The head of a needle gripper for cloth houses the cam that drives the needles. Heights start at its underside, x and y at the piston rod; sizes in mm.

- Below: a body with M3 screws at (16.5, 6) and (-16.5, -6), 2.5 dowels at (16.5, -3) and (-16.5, 6), and blow-off air at (-16, 0).
- Rod: 4.97, with flats 4 apart facing ±x; it must not turn. A 9 mm sleeve around it rises to 0.9.
- Guide block: 65 x 9.5, from 6.5 to 28.2, with ears 75.4 x 9.5 x 2.5 at its top.
- Cross pin through the block at 18, from the front: 3.97 shank 16.9 long, 2.97 pilot, M2.5 tip. It carries 79 N.
- Needle carriers beside the block: 18.3 across, within x = ±31; near x = 0 never below 20.9.
- Face plate: 77.2 x 21.2 x 0.8, flush at 29, two M2 screws 71 apart. It must not go in upside down.

The carriers need 18.3 mm across, so the pocket is 67 x 19 mm. In a head 24 mm wide that leaves walls of 2.5 mm. It is milled from a block of 6061-T6 in four set-ups and anodised.

The cross pin's load needs a bearing at both ends. The front wall gives one. For the other, a rib 6 mm wide stands on the back wall and reaches to 0.15 mm behind the guide block. Its top is at 20.4 mm, 0.5 mm under the carriers. The M2.5 thread lies behind the pilot's seat and only keeps the pin in.

The floor is 3 mm thick, with a 4.2 mm slot that holds the rod by its flats and a shallow round room for the sleeve's end. Seats of 76 x 9.6 mm take the ears. The face plate's recess has one corner of R5.5 and three of R2, so the plate fits one way only. Eight short flutes mark the front and eight the back.

CAD program (build123d, mm):

```python
"""Head."""

from math import radians, tan
from build123d import *

PITCH = {2: 0.4, 2.5: 0.45, 3: 0.5, 4: 0.7, 5: 0.8}
DRILL_POINT = 140
EDGE_BREAK = 0.3
LEAD_IN = 0.3
LEAD_ANGLE = 30  # lead-in at the mouth of the pocket
CLEARANCE = {2: 2.4, 2.5: 2.9, 3: 3.4}
BODY_W = 24
BODY_H = 35
BLOW_WAY_D, BLOW_WAY_X = 2, -16
HEAD_L, HEAD_W, HEAD_H = 80, BODY_W, 29
HEAD_CORNER, RIM_CHAMFER, RIM_W, RECESS_R = 0.8, 0.4, 1.2, 2
FLUTE_L, FLUTE_PITCH, FLUTE_EDGE = 8, 2.4, 2.8
FLUTE_FLOOR_W, FLUTE_FLANK_R, FLUTE_DEPTH = 0.3, 0.5, 0.3
KEY_CORNER_R = 5.5  # the rear right corner of the recess and the face plate, which goes in one way only
POCKET_L, POCKET_W, POCKET_R, FLOOR_T = 67, 19, 3.2, 3
EAR_SEAT_L, EAR_SEAT_W, EAR_SEAT_R, EAR_SEAT_BLEND_R = 76, 9.6, 1.6, 1
ROD_SLOT_W, ROD_SLOT_RUN = 4.2, 3
SLEEVE_ROOM_D, SLEEVE_ROOM_DEPTH = 9.5, 1.3
HEAD_SCREW_PLACES = [(16.5, 6), (-16.5, -6)]
DOWEL_PLACES = [(16.5, -3), (-16.5, 6)]  # the head goes on one way only
DOWEL_D = 2.5
DOWEL_SLIP_D = 2.53
FACE_Z = BODY_H + HEAD_H
SLOTTED_Z = FACE_Z - 11
SLOTTED_HOLE_D = 4
PILOT_SEAT_D = 3
PILOT_SEAT_DEPTH = 3.1
SLOTTED_THREAD = 2.5
RIB_W, RIB_Y, RIB_CROWN = 6, 4.9, 2.4  # the rib's top lies this far above the cross pin's axis
FACE_T = 0.8
FACE_SCREW_X = 35.5
FACE_SCREW_THREAD = 2
FACE_SCREW_DEPTH = 5.5
EAR_T = 2.5
HEAD_SCREW_THREAD = 3
FLUTE_ZS = (FLUTE_EDGE, FLUTE_EDGE + FLUTE_PITCH, HEAD_H - FLUTE_EDGE - FLUTE_PITCH, HEAD_H - FLUTE_EDGE)
FLUTE_END_X = HEAD_L / 2 - FLUTE_L + FLUTE_FLANK_R
RIB_TOP = SLOTTED_Z + RIB_CROWN - BODY_H
SLOTTED_SHANK_L = HEAD_W / 2 + RIB_Y
EAR_SEAT_RISE = HEAD_H - FACE_T - EAR_T
FACE_SCREW_PLACES = [(way * FACE_SCREW_X, 0) for way in (-1, 1)]
ON_BASE = (Align.CENTER, Align.CENTER, Align.MIN)


def half_section(*points):
    """The half section of a round piece, from (diameter, z) corners."""
    with BuildSketch(Plane.XZ) as section:
        Polygon(*[(d / 2, z) for d, z in points], align=None)
    return section.sketch


def cone_depth(d):
    return d / 2 / tan(radians(DRILL_POINT / 2))


def drilling(*steps, mouth=0, pointed=False):
    """The room of a hole that runs down from z = 0 in (diameter, depth) steps, with a countersunk mouth."""
    first = steps[0][0]
    points, top = [(0, 0)], 0
    if mouth:
        points.append((mouth, 0))
        top = (mouth - first) / 2
    for d, depth in steps:
        points += [(d, -top), (d, -depth)]
        top = depth
    points.append((0, -top - pointed * cone_depth(steps[-1][0])))
    with BuildPart() as room:
        revolve(half_section(*points), Axis.Z)
    return room.part


def tap_drill(thread):
    return round(thread - PITCH[thread], 2)


def tap_drill_depth(thread, depth):
    return depth + 3 * PITCH[thread]


def tapping(thread, depth):
    """The room of a blind tapped hole."""
    steps = (thread, depth), (tap_drill(thread), tap_drill_depth(thread, depth))
    return drilling(*steps, mouth=thread + LEAD_IN, pointed=True)


def lead_length(width):
    return width / tan(radians(LEAD_ANGLE))


def corners_at(sketch, test):
    return [v for v in sketch.vertices() if test(abs(v.X), v.Y)]


def near(a, b):
    return abs(a - b) < 1e-4


def on_front(z, y=-BODY_W / 2):
    return Location((0, y, z), (90, 0, 0))


def head_outline():
    with BuildSketch() as outline:
        Rectangle(HEAD_L, HEAD_W)
        chamfer(outline.vertices(), HEAD_CORNER)
    return outline.sketch


def pocket_outline():
    """The foot of the pocket, where the rib stands on the back wall."""
    with BuildSketch() as outline:
        RectangleRounded(POCKET_L, POCKET_W, POCKET_R)
        with Locations((0, RIB_Y)):
            Rectangle(RIB_W, POCKET_W, align=(Align.CENTER, Align.MIN), mode=Mode.SUBTRACT)
        fillet(corners_at(outline, lambda x, y: near(x, RIB_W / 2) and near(y, POCKET_W / 2)), POCKET_R)
    return outline.sketch


def mouth_outline():
    """The mouth of the pocket, with a seat at each end for an ear of the guide block."""
    with BuildSketch() as outline:
        RectangleRounded(POCKET_L, POCKET_W, POCKET_R)
        RectangleRounded(EAR_SEAT_L, EAR_SEAT_W, EAR_SEAT_R)
        fillet(corners_at(outline, lambda x, y: near(x, POCKET_L / 2) and near(abs(y), EAR_SEAT_W / 2)), EAR_SEAT_BLEND_R)
    return outline.sketch


def keyed_outline(length, width):
    """A rounded rectangle with one corner rounder than the others."""
    with BuildSketch() as outline:
        Rectangle(length, width)
        fillet([v for v in outline.vertices() if v.X > 0 and v.Y > 0], KEY_CORNER_R)
        fillet(corners_at(outline, lambda x, y: near(x, length / 2) and near(abs(y), width / 2)), RECESS_R)
    return outline.sketch


with BuildPart() as flute:
    with BuildSketch(Plane.XZ):
        SlotCenterPoint((FLUTE_L / 2, 0), (0, 0), FLUTE_FLOOR_W + 2 * FLUTE_FLANK_R)
    extrude(amount=2 * FLUTE_FLANK_R, both=True)
    floors = flute.faces().sort_by(Axis.Y)
    fillet(floors[0].edges() + floors[-1].edges(), FLUTE_FLANK_R)

with BuildPart() as head:
    extrude(head_outline(), HEAD_H)
    chamfer(head.faces().sort_by(Axis.Z)[-1].edges(), RIM_CHAMFER)
    chamfer(head.faces().sort_by(Axis.Z)[0].edges(), EDGE_BREAK)

    # Recess of the face plate, and pocket of the guide block and the needle carriers
    ledge = HEAD_H - FACE_T
    extrude(Plane.XY.offset(ledge) * keyed_outline(HEAD_L - 2 * RIM_W, HEAD_W - 2 * RIM_W), FACE_T, dir=(0, 0, 1), mode=Mode.SUBTRACT)
    extrude(Plane.XY.offset(EAR_SEAT_RISE) * mouth_outline(), EAR_T, dir=(0, 0, 1), mode=Mode.SUBTRACT)
    ledge_face = next(f for f in head.faces().filter_by(Plane.XY) if near(f.center().Z, ledge))
    chamfer(ledge_face.inner_wires()[0].edges(), LEAD_IN, lead_length(LEAD_IN), reference=ledge_face)
    with BuildSketch(Plane.XY.offset(RIB_TOP)):
        RectangleRounded(POCKET_L, POCKET_W, POCKET_R)
    extrude(amount=EAR_SEAT_RISE - RIB_TOP, mode=Mode.SUBTRACT)
    extrude(Plane.XY.offset(FLOOR_T) * pocket_outline(), RIB_TOP - FLOOR_T, dir=(0, 0, 1), mode=Mode.SUBTRACT)
    chamfer([e for e in head.edges() if near(e.center().Y, RIB_Y) and near(e.center().Z, RIB_TOP)], LEAD_IN)
    with Locations(*[(x, y, EAR_SEAT_RISE) for x, y in FACE_SCREW_PLACES]):
        add(tapping(FACE_SCREW_THREAD, FACE_SCREW_DEPTH), mode=Mode.SUBTRACT)

    # Room for the sleeve's end, and the slot for the flats of the rod
    Cylinder(SLEEVE_ROOM_D / 2, SLEEVE_ROOM_DEPTH, align=ON_BASE, mode=Mode.SUBTRACT)
    with BuildSketch():
        SlotCenterToCenter(ROD_SLOT_RUN, ROD_SLOT_W, rotation=90)
    extrude(amount=FLOOR_T, mode=Mode.SUBTRACT)
    room_face = next(f for f in head.faces().filter_by(Plane.XY) if near(f.center().Z, SLEEVE_ROOM_DEPTH))
    chamfer(room_face.inner_wires()[0].edges(), LEAD_IN)

    # Holes in the floor
    screw_hole = CLEARANCE[HEAD_SCREW_THREAD]
    floor_holes = [(screw_hole, HEAD_SCREW_PLACES, screw_hole + LEAD_IN), (DOWEL_SLIP_D, DOWEL_PLACES, DOWEL_D + 2 * LEAD_IN),
                   (BLOW_WAY_D, [(BLOW_WAY_X, 0)], 0)]
    for d, places, mouth in floor_holes:
        with Locations(*[Location((x, y, 0), (180, 0, 0)) for x, y in places]):
            add(drilling((d, FLOOR_T), mouth=mouth), mode=Mode.SUBTRACT)

    # Seats and thread of the cross pin
    with Locations(on_front(SLOTTED_Z - BODY_H)):
        add(drilling((SLOTTED_HOLE_D, HEAD_W / 2), (PILOT_SEAT_D, SLOTTED_SHANK_L + PILOT_SEAT_DEPTH), (SLOTTED_THREAD, HEAD_W),
                     mouth=SLOTTED_HOLE_D + 2 * LEAD_IN), mode=Mode.SUBTRACT)

    # Two flutes at each corner
    flute_y = HEAD_W / 2 + 2 * FLUTE_FLANK_R - FLUTE_DEPTH
    with Locations(*[Location((end * FLUTE_END_X, side * flute_y, z), (0, 90 - 90 * end, 0))
                     for end in (-1, 1) for side in (-1, 1) for z in FLUTE_ZS]):
        add(flute.part, mode=Mode.SUBTRACT)

result = head.part
```
